This is the grip of a pair of two-handed garden shears. We need 200,000 a year, cheaply, from a works that cannot mould plastics. Measure from the outer face of the steel cap that closes the front end.

The cap is 31 mm long with a 0.8 mm wall. Inside, it widens from 25.5 mm at its floor to 30 mm at its mouth, with a 1.6 mm floor radius; outside, the mouth is 31.6 mm. Through it comes a flat steel tang, 3 mm thick and 18 mm wide, tapering from 3 mm depth to 10 mm wide at 75 mm, then to a 7 mm point at 85 mm. It is driven in with epoxy and must neither turn nor pull out.

A bare or gloved hand, 90 mm broad, pushes sideways with 150 N at 187 mm, and with 250 N in abuse. Keep the overall length under 280 mm. Expect rain, sap and drying in a shed.

Beech turned from dowel needs no mould, is warm to hold and lets the steel bite. It is lacquered against damp.

The grip ends 236 mm from the cap's face. It narrows from 32 mm to a 29 mm waist under the hand and swells again toward a butt rounded at 5 mm, so the hand feels where the end is.

The nose follows the cap's taper but is 0.4 mm oversize. Turned dry and pressed in, it tightens as it takes up moisture. Its 2.4 mm end radius clears the cap's floor radius.

The bore steps down with the tang: 14 mm to a depth of 30, 11 mm to 56 and 9 mm to 88. Each step is narrower than the tapered tang there, so the edges cut a seat 0.5 to 2 mm deep and the flat cannot turn. The space beside the flat holds the epoxy, and 3 mm is left beyond the point.

The model, in FreeCAD:

```python
"""Handle. Drawn as turned and drilled, before ferrule and tang crush the wood."""

from math import hypot, radians, sqrt, tan
import FreeCAD as App
import Part
from FreeCAD import Vector

FERRULE_L, FERRULE_END_D, FERRULE_MOUTH_D, FERRULE_R = 31, 27, 31.6, 2.4
FERRULE_T = 0.8
HANDLE_L, HANDLE_D, BUTT_D, BUTT_R = 236, 32, 32.5, 5
WAIST_Z, WAIST_D = 115, 30  # the swell turns into the waist here
NOSE_Z = FERRULE_L + 0.4
NOSE_TIGHT = 0.4  # the nose is turned dry, and the ferrule crushes it by so much across
BORES = [(14, 30), (11, 56), (9, 88)]  # diameter, depth: under the tang's width, so that its edges cut their own seat as it is driven
DRILL_POINT = 118
FERRULE_SLOPE = (FERRULE_MOUTH_D - FERRULE_END_D) / 2 / FERRULE_L


def ferrule_inside(z):
    """Inside radius of the ferrule's wall."""
    return FERRULE_END_D / 2 + FERRULE_SLOPE * z - FERRULE_T * hypot(1, FERRULE_SLOPE)


def nose_radius(z):
    return ferrule_inside(z) + NOSE_TIGHT / 2


def arc_centre(start, normal, end):
    """Centre of the arc from start to end that is square to the unit normal at start."""
    chord = end - start
    return start + normal * (chord.dot(chord) / (2 * normal.dot(chord)))


def arc(centre, start, end):
    """The shorter arc from start to end."""
    middle = (start - centre) + (end - centre)
    middle.normalize()
    return Part.Arc(start, centre + middle * (start - centre).Length, end).toShape()


def handle_profile():
    """Half the turned outline, radius against length."""
    shoulder = Vector(HANDLE_D / 2, 0, NOSE_Z)
    waist_start = Vector(WAIST_D / 2, 0, WAIST_Z)
    swell_centre = arc_centre(shoulder, Vector(1, 0, 0), waist_start)
    normal = waist_start - swell_centre
    normal.normalize()
    waist_centre = arc_centre(waist_start, normal, Vector(BUTT_D / 2, 0, HANDLE_L))
    waist_r = (waist_start - waist_centre).Length

    # butt rounding, tangent to the waist and the end face
    butt_z = HANDLE_L - BUTT_R
    butt_x = waist_centre.x - sqrt((waist_r + BUTT_R) ** 2 - (butt_z - waist_centre.z) ** 2)
    butt_centre = Vector(butt_x, 0, butt_z)
    waist_end = waist_centre + (butt_centre - waist_centre) * (waist_r / (waist_r + BUTT_R))
    butt_end = Vector(butt_x, 0, HANDLE_L)

    # nose rounding, tangent to the front face and the taper
    slant = hypot(1, FERRULE_SLOPE)
    nose_z = FERRULE_T + FERRULE_R
    nose_centre = Vector(nose_radius(nose_z) - FERRULE_R * slant, 0, nose_z)
    nose_start = Vector(nose_centre.x, 0, FERRULE_T)
    nose_end = nose_centre + Vector(1, 0, -FERRULE_SLOPE) * (FERRULE_R / slant)

    end_faces = Part.makePolygon([
        butt_end,
        Vector(0, 0, HANDLE_L),
        Vector(0, 0, FERRULE_T),
        nose_start,
    ])
    nose = Part.makePolygon([nose_end, Vector(nose_radius(NOSE_Z), 0, NOSE_Z), shoulder])
    return Part.Wire([
        arc(swell_centre, shoulder, waist_start),
        arc(waist_centre, waist_start, waist_end),
        arc(butt_centre, waist_end, butt_end),
        *end_faces.Edges,
        arc(nose_centre, nose_start, nose_end),
        *nose.Edges,
    ])


def drill_tip(diameter, depth):
    return depth + diameter / 2 / tan(radians(DRILL_POINT / 2))


def turn(profile):
    return Part.Face(profile).revolve(Vector(0, 0, 0), Vector(0, 0, 1), 360)


handle = turn(handle_profile())
for diameter, depth in BORES:
    bore = turn(Part.makePolygon([
        Vector(0, 0, 0),
        Vector(diameter / 2, 0, 0),
        Vector(diameter / 2, 0, depth),
        Vector(0, 0, drill_tip(diameter, depth)),
        Vector(0, 0, 0),
    ]))
    handle = handle.cut(bore)

result = handle
Part.show(result)
```
